- Six of these make the load floor of a delivery van, 3,000 a year.
- Datum: the floor's centre. The floor is 3,220 mm long and 1,400 mm wide between steel rails.
- Below: ten steel cross tubes, 40 mm wide with a 2 mm wall. They are centred 178.5, 535.5, 892.5, 1,249.5 and 1,590 mm ahead of and behind the datum.
- Fixing: tapping screws of 6.3 x 25 mm, with heads 12 mm wide and 5 mm high, into those tubes.
- Load: 1,500 kg spread over the floor with 3 g shocks, or 1,000 N on one foot or crate corner.
- Crates are dragged across it, and wet shoes walk on it.
- One person must be able to carry and change a board.

The tubes repeat every 357 mm, so I let the boards repeat with them. Three bays make 1,071 mm; less 2 mm of gap, a board is 1,069 mm long. Two lie side by side, each 697 mm wide, with room to swell. All six are then the same part, and every end rests on a tube.

I choose 18 mm film-faced plywood, routed to shape. The film on top has a wire-mesh pattern, because smooth film is slippery under wet shoes. The routed edges, holes and counterbores are sealed with edge paint, or water would soak into the bare plies. Under 1,000 N between two tubes, a strip about 150 mm wide bends at roughly 10 MPa, which plywood bears easily. The spread load matters less.

Four screws go into the two inner tubes, 178.5 mm from the board's centre and 250 mm to each side. Their heads sit in counterbores 16 mm wide and 6 mm deep, below the surface, so crates slide over them. The 8 mm holes leave play for swelling. The pattern is symmetrical, so a board fits either way round. Corners are rounded to 6 mm.

The part in build123d (millimetres):

```python
"""Floor board. The origin is the centre of this board's upper face, not the floor's centre; z points up."""

from build123d import *

BOX_Y = 750
POST = 50
INNER_W = 2 * (BOX_Y - POST)
BEARER_PITCH = 357
FLOOR_T = 18
BOARD_L, BOARD_W, BOARD_SCREW_Y, BOARD_SINK = 3 * BEARER_PITCH - 2, INNER_W / 2 - 3, 250, 6
SIDES = (-1, 1)


def corners(x, y):
    return [(a * x, b * y) for a in SIDES for b in SIDES]


BOARD_SCREWS = corners(BEARER_PITCH / 2, BOARD_SCREW_Y)


def block(xs, ys, zs, r=0, mode=Mode.ADD):
    """A block between limits (a single number stands for plus and minus); r rounds its upright edges."""
    (x0, x1), (y0, y1), (z0, z1) = (sorted(v) if isinstance(v, tuple) else (-v, v) for v in (xs, ys, zs))
    with BuildSketch(Plane(((x0 + x1) / 2, (y0 + y1) / 2, z0))) as plan:
        RectangleRounded(x1 - x0, y1 - y0, r) if r else Rectangle(x1 - x0, y1 - y0)
    extrude(plan.sketch, z1 - z0, mode=mode)


with BuildPart() as board:
    block(BOARD_L / 2, BOARD_W / 2, (-FLOOR_T, 0), 6)
    with Locations(*BOARD_SCREWS):
        CounterBoreHole(4, 8, BOARD_SINK)

result = board.part
```
